- Six of these, end to end, form the magnetic core of a servo rotor, 180 mm long in all.
- Datum: shaft axis.
- Shaft seat: 48.08 mm, ground; the ring must grip it without a key.
- Each ring carries six neodymium tiles, glued on: inner radius 42 mm, 50° wide, 30 mm long, evenly spaced. They must be placed without a jig.
- Each ring must sit 1.67° further round than the one before, to smooth the torque. Spring pins of 4 × 16 mm join neighbours.
- Peak torque 20 N m a ring; 2,000 rpm; up to about 140 °C.
- The ring carries the magnets' steady flux from pole to pole.
- 9,000 a year.

All six rings should be the same part, so the skew is built into the pin holes. Two 4 mm holes lie at a radius of 33 mm, at 0° and 181.67°. Pinning one ring's second hole to the next ring's first, with that ring turned half round, steps it by 1.67°.

Pressed and sintered steel suits 9,000 a year: ribs and holes come straight from the die, with no milling. The rotor's flux is nearly steady, so solid iron will do in place of thin sheets.

Six ribs, 7.1 mm wide and 1.5 mm high, stand between the tiles and place them with about 0.1 mm to spare each side. The outside is 84 mm across, to match the tiles. The bore is turned to 48.0 mm after sintering for 0.08 mm of shrink on the shaft, and chamfered 0.5 mm at one end to start the fit.

CAD program (FreeCAD, mm):

```python
"""Core ring."""

import math
import FreeCAD as App
import Part
from FreeCAD import Vector

LEAD_IN = 0.5
SHEET_T, LAMINATIONS, SLOTS = 0.5, 360, 36
STACK_L = SHEET_T * LAMINATIONS
SLOT_PITCH = 360 / SLOTS
POLES = 6
CORE_BORE, CORE_OD, CORE_RINGS = 48, 84, 6  # each ring carries six magnets
CORE_L = STACK_L / CORE_RINGS
CORE_RIB_W, CORE_RIB_H = 7.1, 1.5  # the ribs that place the magnets
SKEW_STEP = SLOT_PITCH / CORE_RINGS
CORE_PIN_D = 4
CORE_PIN_R = 33
CORE_PIN_ANGLES = (0, 180 + SKEW_STEP)  # each ring's second hole is pinned to the first hole of the next, which sets the skew


def polar(radius, angle):
    return Vector(radius * math.cos(math.radians(angle)), radius * math.sin(math.radians(angle)), 0)


CORE_PINS = [polar(CORE_PIN_R, a) for a in CORE_PIN_ANGLES]


def core_outline():
    """The rim of a core ring: a rib stands between each two magnets."""
    r_rim = CORE_OD / 2
    r_rib = r_rim + CORE_RIB_H
    # half the angle that a rib takes at its foot and at its top
    foot = math.degrees(math.asin(CORE_RIB_W / 2 / r_rim))
    top = math.degrees(math.asin(CORE_RIB_W / 2 / r_rib))
    pitch = 360 / POLES
    edges = []
    for i in range(POLES):
        a = (i + 0.5) * pitch
        edges += [
            Part.LineSegment(polar(r_rim, a - foot), polar(r_rib, a - top)).toShape(),
            Part.Arc(polar(r_rib, a - top), polar(r_rib, a), polar(r_rib, a + top)).toShape(),
            Part.LineSegment(polar(r_rib, a + top), polar(r_rim, a + foot)).toShape(),
            Part.Arc(polar(r_rim, a + foot), polar(r_rim, a + pitch / 2), polar(r_rim, a + pitch - foot)).toShape(),
        ]
    return Part.Face(Part.Wire(edges))


core = core_outline().extrude(Vector(0, 0, CORE_L))
core = core.cut(Part.makeCylinder(CORE_BORE / 2, CORE_L))
core = core.cut(Part.makeCone(CORE_BORE / 2, CORE_BORE / 2 + LEAD_IN, LEAD_IN, Vector(0, 0, CORE_L - LEAD_IN)))
for pin in CORE_PINS:
    core = core.cut(Part.makeCylinder(CORE_PIN_D / 2, CORE_L, pin))

result = core
Part.show(result)
```
